- Job: hold the two thin half shells of a lift-motor pod in shape, near its front, and fasten them to the beam inside. The shells come off for service.
- Beam: 30 mm tube along the pod; its axis is the datum.
- Shells: 1.5 mm thick, meeting on the vertical centre plane. At this station the pod is 77.5 mm wide and 93.8 mm high outside, a rounded oval whose middle lies 3 mm below the beam's axis. The sides close in towards the rear by about 6°. Round the motor the shells are cut open from 46 mm below the beam's axis, which takes away the lowest 4 mm of this oval.
- Three 5.5 mm motor leads and one 2.5 mm signal lead pass, two on each side of the beam, about 15 mm below its axis and 14 to 26 mm out.
- Cooling air must pass too.
- Loads: airflow and rotor wash on the shells, vibration.
- 120 a year.

Leads and air need most of the section, so the former is a frame and not a disc: a 4.5 mm rim inside the shells, a hub round the beam and a 10 mm high bar joining them at the sides. It is 4 mm thick. The leads pass below the bar, beside the hub. At the bottom the rim crosses the opening in the shells and stands about 2 mm below their edges, still within the oval.

The hub is bored 30.3 mm, which leaves a 0.15 mm glue line and a wall of nearly 4 mm.

Each shell needs one removable screw. An 8 mm boss at each end of the bar takes a heat-set M3 insert in a 4 mm hole. The bosses lean about 6° with the shell's side, so the screw heads sit flat.

The rim follows an oval and the bosses point two ways. Sintered PA12 makes that in one piece without tooling, which suits 120 a year, and it takes heat-set inserts. It stays unpainted inside the pod.

The part in CadQuery (millimetres):

```python
"""Nose former. The origin lies 42 mm below the beam's axis, in the middle of the frame's thickness; x points to the rear and z up."""

import math
import cadquery as cq

BOND = 0.15  # glue line
DRAFT = 2
POD = [(200, 49, 62, -36, 2.4), (250, 49, 78, -36, 2.6), (300, 48, 84, -30, 2.7), (400, 38, 86, -6, 2.8), (500, 30, 87, 16, 3), (600, 29, 87, 20, 3), (960, 29, 87, 20, 3),
       (1150, 30, 80, 17, 3), (1260, 36, 72, 10, 2.9), (1355, 47, 60, -12, 2.7), (1420, 48, 42, -22, 2.6), (1480, 44, 18, -8, 2.4)]
POD_NOSE, POD_TAIL, POD_WALL = 52, 50, 1.5
BEAM_Z, BEAM_TUBE = 42, (30, 2)
FORMER_X = {"nose": 392, "middle": (610, 950), "tail": 1262}
FORMER_T, FORMER_RIM, FORMER_BOSS = 4, 4.5, 8


def sin(angle):
    return math.sin(math.radians(angle))


def cos(angle):
    return math.cos(math.radians(angle))


def faired(rows, x):
    """The row at station x, on curves that pass through the given rows and never overshoot them."""
    k = min(max(sum(row[0] <= x for row in rows) - 1, 0), len(rows) - 2)
    step = rows[k + 1][0] - rows[k][0]
    t, out = (x - rows[k][0]) / step, []
    for i in range(1, len(rows[0])):
        before, rate, after = ((rows[j + 1][i] - rows[j][i]) / (rows[j + 1][0] - rows[j][0]) for j in (max(k - 1, 0), k, min(k + 1, len(rows) - 2)))
        p, q = (2 * rate * other / (rate + other) if rate * other > 0 else 0 for other in (before, after))
        out.append((1 + 2 * t) * (1 - t) ** 2 * rows[k][i] + t * t * (3 - 2 * t) * rows[k + 1][i] + step * t * (1 - t) * ((1 - t) * p - t * q))
    return out


def rounding(distance, length):
    """What is left of a size at this distance from an end that rounds off over length."""
    return math.sqrt(1 - (1 - min(max(distance, 1e-4) / length, 1)) ** 2)


def arch(half, high, fullness, turn):
    """A point of a half section, turn 0 to 180; its sides lean in by the draft."""
    r = (abs(cos(turn)) ** fullness + abs(sin(turn)) ** fullness) ** (-1 / fullness)
    return (half - sin(DRAFT) * abs(high) * r * sin(turn)) * r * cos(turn), high * r * sin(turn)


def pod_hull(x, turn):
    half, top, bottom, fullness = faired(POD, x)
    left = rounding(x - POD[0][0], POD_NOSE) * rounding(POD[-1][0] - x, POD_TAIL)
    z, y = arch((top - bottom) / 2 * left, half * left, fullness, turn)
    return x, y, (top + bottom) / 2 + z


def inward(hull, x, turn):
    """The unit normal that points into a hull."""
    here = cq.Vector(hull(x, turn))
    along = cq.Vector(hull(x + 0.01, turn)) - here
    around = cq.Vector(hull(x, min(turn + 0.1, 180))) - cq.Vector(hull(x, max(turn - 0.1, 0)))
    normal = along.cross(around).normalized()
    middle = (cq.Vector(hull(x, 0)) + cq.Vector(hull(x, 180))) * 0.5
    return normal if normal.dot(middle - here) > 0 else normal * -1


def under(hull, x, turn, wall):
    """The point at station x that lies one wall inside a hull."""
    station = x
    for _ in range(3):
        normal = inward(hull, station, turn)
        station = x - wall * normal.x
    point = cq.Vector(hull(station, turn)) + normal * wall
    return x, point.y, point.z


def hoop(hull, x, wall, count=16):
    """Points of a half section, from seam to seam."""
    points = [under(hull, x, 180 * k / count, wall) for k in range(count + 1)]
    for k in (0, -1):
        points[k] = (x, 0, points[k][2])
    return points


def curve(points):
    return cq.Edge.makeSpline([cq.Vector(*p) for p in points], parameters=list(range(len(points))))


def rod(start, end, d):
    start, end = cq.Vector(start), cq.Vector(end)
    return cq.Solid.makeCylinder(d / 2, (end - start).Length, start, end - start)


def shell_screw(x, hand, out=0):
    """A point on the screw that holds a pod shell to a former, so far outside the shell; the shells come off to free motors and controllers."""
    way = cq.Vector(round(-inward(pod_hull, x, 90).x, 2), 1, 0).normalized()
    point = cq.Vector(*(round(v, 2) for v in pod_hull(x, 90))) + way * out
    return point.x, hand * point.y, point.z


def along_shell_screw(x, hand, deep, d):
    return rod(shell_screw(x, hand, 2), shell_screw(x, hand, -deep), d)


x = FORMER_X["nose"]


def section(station, inset=0):
    """The outline inside the pod shell at a station, in the former's frame."""
    half = [(station - x, y, z) for _, y, z in hoop(pod_hull, station, POD_WALL + BOND + inset)]
    return cq.Wire.assembleEdges([curve(half), curve([(dx, -y, z) for dx, y, z in half])])


z = pod_hull(x, 90)[2]
former = (
    cq.Workplane("YZ")
    .rect(120, 200)
    .newObject([section(x, FORMER_RIM)])
    .toPending()
    .extrude(FORMER_T / 2)
    .union(cq.Workplane("YZ").center(0, BEAM_Z).circle(BEAM_TUBE[0] / 2 + 4).extrude(FORMER_T / 2))
    .union(cq.Workplane("YZ").center(0, z).rect(100, FORMER_BOSS + 2).extrude(FORMER_T / 2))
    .mirror("YZ", union=True)
)
for hand in (-1, 1):
    former = former.union(along_shell_screw(x, hand, 13, FORMER_BOSS).translate(cq.Vector(-x, 0, 0)))

ends = (-FORMER_BOSS / 2 - 2, FORMER_BOSS / 2 + 2)
former = former.intersect(cq.Workplane(obj=cq.Solid.makeLoft([section(x + dx) for dx in ends], True)))

former = former.cut(rod((-10, 0, BEAM_Z), (10, 0, BEAM_Z), BEAM_TUBE[0] + 2 * BOND))
for hand in (-1, 1):
    former = former.cut(along_shell_screw(x, hand, 10, 4).translate(cq.Vector(-x, 0, 0)))

result = former
```
